The last axis of a robot is driven through a hollow reducer, and this gear turns the reducer's input. The datum is the end face of that input, a ring 117.96 mm outside and 88 inside, with six M5 threads on a 104 circle. z points up, away from the reducer.

The motor's pinion has 28 teeth, module 2, 20°. It lies 112 mm from the axis and spans z = −3 to +17. A sleeve-shaped part, 85 outside, passes up through the middle and turns at a different speed, so it must not be touched. The housing's roof is at z = 21, and the reducer's body begins at −16.

The motor peaks at about 21 N·m and runs at up to 4,900 rpm, with constant reversing. Grease lubrication, 300 a year.

Module and centre distance fix 84 teeth, since 28 + 84 = 112. The gear is 172 over its tips and 20 wide, level with the pinion, so it ends 4 mm below the roof.

The tooth force is only 21 / 0.028 = 750 N. The teeth still meet a fast pinion and reverse all day, so they are hobbed in 16MnCr5, case-hardened and ground, with 0.04 mm taken off for backlash.

A recess 118 across and 3 deep fits over the input ring and centres the gear; it is ground as well. Above it a web 11 mm thick takes the six M5 screws. A second recess, 116 across and 6 deep, sinks their 5 mm heads below the upper face, so nothing stands up toward the roof.

The bore of 88 matches the input ring's and leaves 1.5 mm all round the part that passes through.

CAD program (FreeCAD, mm):

```python
"""Tool gear. Here z = 0 is its lower face, 3 mm below the datum: the input ring's end face lies at z = 3."""

import math
import FreeCAD as App
import Part
from FreeCAD import Vector

UP = Vector(0, 0, 1)
SIDES = (-1, 1)
CLEAR = {5: 5.5}
LEAD_IN = 0.8
TOOL_MODULE, TOOL_TEETH = 2, 84  # centre gear
WIDTH = 20
BORE = [(118, 3), (88, 14), (116, 20)]
BACKLASH = 0.02  # of the module, ground off each gear's teeth


def stepped(start, outside, inside):
    """Half section of a turned piece from its steps (diameter, up to), with a lead-in at every edge."""
    def flank(steps, way):
        points, z = [], start
        for k, (d, end) in enumerate(steps):
            first = k == 0 or way * (d - steps[k - 1][0]) > 3 * LEAD_IN
            last = k == len(steps) - 1 or way * (d - steps[k + 1][0]) > 3 * LEAD_IN
            points += [(d / 2 - way * LEAD_IN, z), (d / 2, z + LEAD_IN)] if first else [(d / 2, z)]
            points += [(d / 2, end - LEAD_IN), (d / 2 - way * LEAD_IN, end)] if last else [(d / 2, end)]
            z = end
        return points
    return flank(outside, 1) + flank(inside, -1)[::-1]


def polar(r, angle, z=0):
    return Vector(r * math.cos(math.radians(angle)), r * math.sin(math.radians(angle)), z)


def ring(count, r, z):
    """Points of a bolt circle."""
    return [polar(r, k * 360 / count, z) for k in range(count)]


def gear_blank():
    points = [Vector(r, 0, z) for r, z in stepped(0, [(TOOL_MODULE * (TOOL_TEETH + 2), WIDTH)], BORE)]
    blank = Part.Face(Part.makePolygon(points + points[:1])).revolve(Vector(), UP, 360)
    # the seam lies in a tooth gap, so that every tooth tip is one face
    return blank.rotated(Vector(), UP, 180 / TOOL_TEETH)


def tooth_gaps():
    """The gaps between involute teeth of 20 degrees; a tooth stands on +x."""
    pitch = TOOL_MODULE * TOOL_TEETH / 2
    base, root, tip = pitch * math.cos(math.radians(20)), pitch - 1.25 * TOOL_MODULE, pitch + 1.2 * TOOL_MODULE

    def involute(r):
        angle = math.acos(base / r)
        return math.tan(angle) - angle

    def flank(r, side):
        half = (math.pi / 2 + BACKLASH) * TOOL_MODULE / (2 * pitch) + involute(r) - involute(pitch)
        return polar(r, 180 / TOOL_TEETH + side * math.degrees(half))

    low = root + 0.3 * TOOL_MODULE
    radii = [low + (tip - low) * k / 4 for k in range(5)]
    curves = []
    for s in SIDES:
        curve = Part.BSplineCurve()
        curve.interpolate([flank(r, s) for r in radii])
        curves.append(curve.toShape())
    profile = Part.Wire([
        curves[0],
        Part.makeLine(flank(tip, -1), flank(tip, 1)),
        curves[1],
        Part.makeLine(flank(low, 1), flank(root, 1)),
        Part.makeLine(flank(root, 1), flank(root, -1)),
        Part.makeLine(flank(root, -1), flank(low, -1)),
    ])
    gap = Part.Face(profile).extrude(UP * WIDTH)
    corners = [e for e in gap.Edges
               if abs(e.Length - WIDTH) < 1e-6
               and math.hypot(e.CenterOfMass.x, e.CenterOfMass.y) < root + 0.1]
    gap = gap.makeFillet(0.3 * TOOL_MODULE, corners)
    return [gap.rotated(Vector(), UP, 360 * k / TOOL_TEETH) for k in range(TOOL_TEETH)]


holes = [Part.makeCylinder(CLEAR[5] / 2, 11, p, -UP) for p in ring(6, 52, 14)]

result = gear_blank().cut(holes).cut(tooth_gaps())
Part.show(result)
```
